- Covers the valves and wiring on a moving carriage; operators see and touch it.
- Datum: x = 0 at the arm's plane, z = 0 at the beam's centre. The cover goes on from −x.
- Sheet-metal carrier: side flanges at y = ±59, leaning in 1.5° toward −x, with M4 threads at x = −28, z = 88 and 185. Its foot, 90 mm wide, goes down through the cover's floor and reaches x = −51; two screw heads stand on it at x = −41, y = ±38, up to z = 43.
- Contents reach x = −122.
- Three speed-control knobs stick out on the −y side at x = −94, −64 and −34, z = 141; their nuts are 16 mm across flats.
- A hose gland, 24 mm across, sits at x = −107, z = 211 and leans 29° toward −x.
- A 6 mm hose and a 3 mm switch lead leave upward near x = −25, y = 20. Supply lines enter from below.
- The cover must come off without undoing any line or knob.
- It is shaken at every stroke. 400 a year.

To come off past lines and knobs, every opening has to run out to the rim. One long slot in the flank clears the three knobs, slots in the top clear the gland, the hose and the lead, and a wide notch in the floor clears the carrier's foot and the supply lines. Open slots also need no side cores in the mould. The four screw holes do lie across its pull, so they are drilled in a jig after moulding.

It is moulded in white ABS with 2.5 mm walls. The flanks have 1.5° of draft, the same lean as the carrier's flanges, so they lie flat against them. The cover is about 143 mm deep and 124 mm wide, with large rounded edges where people touch it.

The gland's slot runs to x = −144, right through the wall at the −x end. If it ended 10 mm sooner, at x = −134, it would stop within the thickness of that wall and leave a lip there that thins from 1.5 mm to a sharp edge. Instead it ends on the wall's full thickness at z = 205, with 3 mm rounds in the lower corners.

The four screw holes are 6 mm, to take steel sleeves. The M4 screws then clamp steel, and the plastic can't creep and let them work loose under the shaking.

The part in FreeCAD (millimetres):

```python
"""Carriage cover."""

import math
import FreeCAD as App
import Part
from FreeCAD import Vector

X, Y, Z = Vector(1, 0, 0), Vector(0, 1, 0), Vector(0, 0, 1)

LIMITER = (4.5, 6)

RAM_Y = 18
SHEET = 2
DRAFT = 1.5
LEAN = math.tan(math.radians(DRAFT))
COVER_RIM, COVER_HALF, COVER_WALL, COVER_ROUND = -16, 62, 2.5, 20
COVER_SIDE = [(COVER_RIM, 39, 0), (-174, 44, 60), (-130, 228, 28), (COVER_RIM, 236, 0)]  # x, z, corner radius
KNOB_X, KNOB_Z, KNOB_SLOT = (-94, -64, -34), 141, 23
RELIEF_SLOT, RELIEF_END, HOSE_NOTCH, FLOOR_NOTCH = 28, -121, (RAM_Y + 4, 14, -31), (96, -100)
COVER_SCREW_X, COVER_SCREW_Z = -28, (88, 185)
BACK_X = -19
BACK_HALF = COVER_HALF - COVER_WALL - (COVER_RIM - BACK_X + 2 * SHEET) * LEAN - 2 * SHEET
FLANGE_START = BACK_X - 2 * SHEET


def cover_hole(s, z):
    """The cutter for a screw hole, square to the flank on side s."""
    lean = math.radians(DRAFT)
    way = Vector(math.sin(lean), -s * math.cos(lean), 0)
    along = Vector(-math.cos(lean), -s * math.sin(lean), 0)
    hinge = Vector(FLANGE_START, s * BACK_HALF, z)
    # A point on the outside of one of the carrier's side flanges
    at = hinge - way * (2 * SHEET) + along * (FLANGE_START - COVER_SCREW_X)
    return Part.makeCylinder(LIMITER[1] / 2, COVER_WALL + 0.6, at - way * (COVER_WALL + 0.3), way)


def rounded(corners, wall=0):
    """A face from (point, corner radius) pairs of a convex outline, moved in by wall."""
    spans = []
    for i, (corner, radius) in enumerate(corners):
        u = (corners[i - 1][0] - corner).normalize()
        v = (corners[(i + 1) % len(corners)][0] - corner).normalize()
        half = u.getAngle(v) / 2
        inward = (u + v).normalize()
        p = corner + inward * (wall / math.sin(half))
        if radius:
            r = radius - wall
            run = r / math.tan(half)
            spans.append((p + u * run, p + inward * (r / math.sin(half) - r), p + v * run))
        else:
            spans.append((p,))
    edges = []
    for i, span in enumerate(spans):
        edges.append(Part.LineSegment(spans[i - 1][-1], span[0]).toShape())
        if len(span) == 3:
            edges.append(Part.Arc(*span).toShape())
    return Part.Face(Part.Wire(edges))


def shell_body(side, half, radius, wall):
    """A cover's outside, or the room inside its wall: the side outline between two drafted flanks, with rounded edges."""
    rim = side[0][0]
    start = -(half + 5)
    corners = [Vector(x, start, z) for x, z, _ in side]
    first = corners[0] + (corners[0] - corners[1]).normalize() * 12
    last = corners[-1] + (corners[-1] - corners[-2]).normalize() * 12
    outline = [(first, 0)]
    outline += [(p, c[2]) for p, c in zip(corners[1:-1], side[1:-1])]
    outline += [(last, 0)]
    body = rounded(outline, wall).extrude(Y * (2 * (half + 5)))

    back, front = rim - 200, rim + 26
    y_back = half - wall + (back - rim) * LEAN
    y_front = half - wall + (front - rim) * LEAN
    plan = Part.makePolygon([
        Vector(back, -y_back, 0),
        Vector(front, -y_front, 0),
        Vector(front, y_front, 0),
        Vector(back, y_back, 0),
        Vector(back, -y_back, 0),
    ])
    body = body.common(Part.Face(plan).extrude(Z * 300))

    flanks = [f for f in body.Faces if isinstance(f.Surface, Part.Plane) and abs(f.normalAt(0, 0).y) > 0.9]
    edges = [e for f in flanks for e in f.Edges if e.CenterOfMass.x < rim]
    body = body.makeFillet(radius - wall, edges)
    if not wall:
        body = body.cut(Part.makeBox(50, 200, 300, Vector(rim, -100, 0)))
    return body


def notch(at, across, width, depth, radius):
    """A drafted slot that is open at the rim, with rounded inner corners."""
    flare = width / 2 + (depth + 3) * 0.03
    return rounded([
        (at - across * flare + X * 3, 0),
        (at + across * flare + X * 3, 0),
        (at + across * (width / 2) - X * depth, radius),
        (at - across * (width / 2) - X * depth, radius),
    ])


def cover_body(wall=0):
    return shell_body(COVER_SIDE, COVER_HALF, COVER_ROUND, wall)


def cover_slots():
    """Slots for the speed controls, the hose gland, the lines and the carrier's foot, all open at the rim."""
    # The gland's slot runs out through the end wall, so that no thin lip is left there; its lower corners are rounded
    depth = COVER_RIM - RELIEF_END + 23
    gland = notch(Vector(COVER_RIM, 0, 205), Y, RELIEF_SLOT, depth, 0).extrude(Z * 35)
    gland = gland.makeFillet(3, [e for e in gland.Edges if e.CenterOfMass.z < 205.1 and e.Length > depth])
    knobs = notch(Vector(COVER_RIM, -COVER_HALF + 12, KNOB_Z), Z, KNOB_SLOT - 3, COVER_RIM - KNOB_X[0] + 14, 9).extrude(Y * -15)
    hose = notch(Vector(COVER_RIM, HOSE_NOTCH[0] - 3, 210), Y, HOSE_NOTCH[1] + 4, COVER_RIM - HOSE_NOTCH[2], 4).extrude(Z * 35)
    foot = notch(Vector(COVER_RIM, 0, 30), Y, FLOOR_NOTCH[0], COVER_RIM - FLOOR_NOTCH[1], 8).extrude(Z * 22)
    return [gland, knobs, hose, foot]


cover = cover_body().cut(cover_body(COVER_WALL))
for slot in cover_slots():
    cover = cover.cut(slot)
for s in (-1, 1):
    for z in COVER_SCREW_Z:
        cover = cover.cut(cover_hole(s, z))

result = cover.removeSplitter()
Part.show(result)
```
